A cooking head tilts between two hollow sheet-metal uprights. This part holds the left pivot bearing and lets the cables from inside the upright turn into the hollow pivot shaft.

Positions are along the tilt axis, from the face that the bush's flange rests on, outward:
- Bush: 34 mm outside, 8 mm long. The shaft ends level with it.
- Upright plates, 2 mm thick, at 4 to 6 mm and 24 to 26 mm; both are joined to the part.
- The upright's top is rounded 36 mm about the axis, with a 2 mm band inside that edge.
- Five cables, 4 to 6 mm thick, rise from below in a bundle 18 × 11 mm, plus a 1 mm liner.
- A cover disc 58 mm across closes the outer end, with two M4 screws 44 mm apart on a level line. It must not bear on the plate.
- Load: about 300 N, radial, when someone leans on the head. 400 a year.

The bush needs a true round seat after the plates are welded on, so I want a thick ring. It is turned from 304 hollow bar: 64 mm outside, 34 mm bore, 26.5 mm long. At 64 mm it stays inside the band round the upright's top. The length puts the outer face 0.5 mm beyond the outer plate, so the cover bears on machined metal.

A window 26 × 13 mm is milled through the lower wall only. It runs from 11 to 24 mm: 3 mm beyond the end of bush and shaft, and up to the inner face of the outer plate. Less the liner, 24 × 11 mm is open for the bundle. The window's corners have a 4.5 mm radius, which an end mill leaves and the liner follows.

The M4 holes lie level, 22 mm either side of the axis. That leaves 3 mm of metal to the bore and keeps them clear of the window. At 300 N the ring is hardly stressed; the bearing seat and the weld set its thickness.

The model, in FreeCAD:

```python
"""Cable boss. The cables enter by its window from below, which is -y."""

import FreeCAD as App
import Part
from FreeCAD import Vector

WALL = 2.0
UPRIGHT_OUT = 240
BOSS_D, BOSS_IN = 64, 214
BOSS_OUT = UPRIGHT_OUT + 0.5  # the cover bears on the boss, clear of the outer plate
BOSS_LONG = BOSS_OUT - BOSS_IN
BUSH_D = 34
CAP_SCREWS = 44


def sleeve(bore, d, long, lead=0.4):
    """A ring with broken edges."""
    ring = Part.makeCylinder(d / 2, long).cut(Part.makeCylinder(bore / 2, long))
    rims = [e for e in ring.Edges if isinstance(e.Curve, Part.Circle)]
    return ring.makeChamfer(lead, rims)


CABLE_WINDOW, SLEEVE_R = (26, 13), 4.5
CABLE_WINDOW_Z = UPRIGHT_OUT - BOSS_IN - WALL - CABLE_WINDOW[1] / 2

part = sleeve(BUSH_D, BOSS_D, BOSS_LONG, 0.5)

cuts = []
for x in (-CAP_SCREWS / 2, CAP_SCREWS / 2):
    for r, depth in ((2, 9), (1.65, 12)):
        cuts.append(Part.makeCylinder(r, depth, Vector(x, 0, BOSS_LONG - depth)))

width, height = CABLE_WINDOW
window = Part.makeBox(width, BOSS_D, height, Vector(-width / 2, -BOSS_D, CABLE_WINDOW_Z - height / 2))
window = window.makeFillet(SLEEVE_R, [e for e in window.Edges if e.BoundBox.YLength > BOSS_D / 2])
cuts.append(window)

for tool in cuts:
    part = part.cut(tool)

result = part.removeSplitter()
Part.show(result)
```
